- It fixes a mower's cutting blade to the motor shaft.
- Blade: 2 mm thick, 249 mm across, about 0.27 kg, with a 16.2 mm centre hole. It is held by four M5 × 10 screws from below, over 1 mm washers. An owner changing it must not be able to mount it upside down.
- Datum: the blade's underside, z up.
- Shaft: 8 mm from z 1 to a 10 mm shoulder at z 16, with a 2 × 2 key from z 3 to 15 and an M4 thread in its end.
- Above z 17 comes the housing of the shaft seal.
- A skirt of 68 mm inside diameter surrounds it from z 8 upward.
- Speed 2,800 rpm; motor torque 0.44 N m at most, but stones stop the blade dead.
- Wet grass and its juices. 8,000 a year.

Running true at 2,800 rpm is the main demand, so spigot, blade seat and bore are turned in one chucking. 6061-T6 bar cuts well, stands wet grass and adds little weight.

A 16 mm spigot centres the blade, so its screws only clamp. The seat is 44 mm across and 8 mm thick: an M5 × 10 screw has 7 mm left after blade and washer, and all of it finds thread.

The four threads are there to stop the blade going on upside down. Seen from above, they lie 15 mm from the axis at 45 degrees, 17 mm at 120, 14 mm at 231 and 16 mm at 295, so no two are opposite or on one radius. With two opposite pairs on one radius, a flipped blade would still find all its holes after a turn; with a radius for each pair it would still find one pair, and an owner could mount it on those two screws. The four balance: their common centre is 0.02 mm from the axis.

A flipped blade takes one screw at most. In a 5.5 mm hole a screw has 0.25 mm of play all round, and the spigot adds 0.1 mm, so a hole may be 0.35 mm out. Over another hole's thread it is at least 1 mm out, and of any two holes near their own threads one is at least 1.4 mm out. The one screw can't be kept out, since a blade can always be turned over about the line through the spigot and one thread; but the other three don't go in, and show the owner the mistake. The blade's designer is asked for 5.5 mm holes at the same four radii and angles, seen from above with the bevels up.

An 18 mm hub carries the bore up to the shaft's shoulder at z 16, 1 mm clear of the seal's housing. The lower end is at z 0.2, 0.8 mm past the shaft's end, so a washer and screw there pull the boss tight against the shoulder.

CAD program (FreeCAD, mm):

```python
"""Blade boss."""

import math

import FreeCAD as App
import Part
from FreeCAD import Vector

BLADE_THICK = 2
BLADE_HOLES = [(15, 45), (17, 120), (14, 231), (16, 295)]  # radius and angle of each; they balance, and a flipped blade takes one screw at most
SPIGOT_D, BOSS_D, BOSS_FACE, BOSS_HUB_D, BOSS_TOP, BLADE_SHAFT = 16, 44, 10, 18, 16, 8
KEYWAY = (2, 5.05)


def polar(r, degrees):
    return r * math.cos(math.radians(degrees)), r * math.sin(math.radians(degrees))


def blade_screws():
    return [polar(r, angle) for r, angle in BLADE_HOLES]


BLADE_BOSS = [(SPIGOT_D / 2 - 0.4, 0.2), (SPIGOT_D / 2, 0.6), (SPIGOT_D / 2, BLADE_THICK), (BOSS_D / 2 - 0.5, BLADE_THICK), (BOSS_D / 2, BLADE_THICK + 0.5),
              (BOSS_D / 2, BOSS_FACE - 0.5), (BOSS_D / 2 - 0.5, BOSS_FACE), (BOSS_HUB_D / 2, BOSS_FACE), (BOSS_HUB_D / 2, BOSS_TOP - 0.5), (BOSS_HUB_D / 2 - 0.5, BOSS_TOP)]


def make_blade_boss():
    bore = BLADE_SHAFT / 2 + 0.01
    profile = [(bore, BLADE_BOSS[0][1]), *BLADE_BOSS, (bore + 0.3, BOSS_TOP), (bore, BOSS_TOP - 0.3)]
    points = [Vector(x, 0, z) for x, z in profile]
    face = Part.Face(Part.makePolygon(points + points[:1]))
    hub = face.revolve(Vector(0, 0, 0), Vector(0, 0, 1), 360)

    width, reach = KEYWAY
    keyway = Part.makeBox(reach, width, 40, Vector(0, -width / 2, -20))
    holes = [Part.makeCylinder(2.5, 40, Vector(x, y, -20)) for x, y in blade_screws()]
    return hub.cut([keyway] + holes).removeSplitter()


result = make_blade_boss()
Part.show(result)
```
